After a stator has been wound, each slot must be closed so that no wire can work out toward the rotor. The slot runs through a 60 mm stack; under the tooth tips, 25.3 mm from the axis, it is 4.45 mm wide and widens outward, and its mouth is 2.2 mm wide. Allow 0.12 mm on each wall for uneven stacking. The closing piece slides in from one end, over the folded lips of an insulating liner that stands 2.5 mm out of the stack at each end, and every 0.1 mm of its thickness is lost to copper. The winding may reach 150 °C and is varnished afterwards; 7,200 pieces are needed a year.

The piece lies between live wire and iron, so it must insulate. It is a plain strip cut from PET sheet, in a polyester laminate grade of class F (155 °C), since ordinary PET film is not rated for a 150 °C winding.

At 4.2 mm wide it fits the slot with the stacking allowance taken off both walls. It overlaps the 2.2 mm mouth by 1 mm on each side, and there the tooth tips hold it. A thickness of 0.5 mm keeps it stiff enough to push in while it takes little depth from the copper. It is 65 mm long and ends flush with the liner, 2.5 mm beyond the iron at each end. The varnish fixes it, so it has no notch or barb.

The part in OpenSCAD (millimetres):

```openscad
// Large slot wedge.

$fn = 96;

SLOTS = 18;
TOOTH_TIP = 1.3;
WEDGE_T = 0.5;
CUFF = 2.5;
STAGGER = 0.12;  // allowed on each wall of a slot for the stacking, and filled by the varnish

// Stator and rotor
bore_d = 48;
stack_l = 60;
tooth_w = 4.4;

slot_top = bore_d / 2 + TOOTH_TIP;

// Half the slot's width at x from the axis, between parallel teeth.
function slot_half(x, inset = 0) =
    let (half = 180 / SLOTS)
    x * tan(half) - (tooth_w / 2 + inset) / cos(half);

wedge_w = round(10 * 2 * slot_half(slot_top, STAGGER)) / 10;
wedge_l = stack_l + 2 * CUFF;

module wedge() {
    translate([-wedge_w / 2, -wedge_l / 2, 0])
        cube([wedge_w, wedge_l, WEDGE_T]);
}

wedge();
```
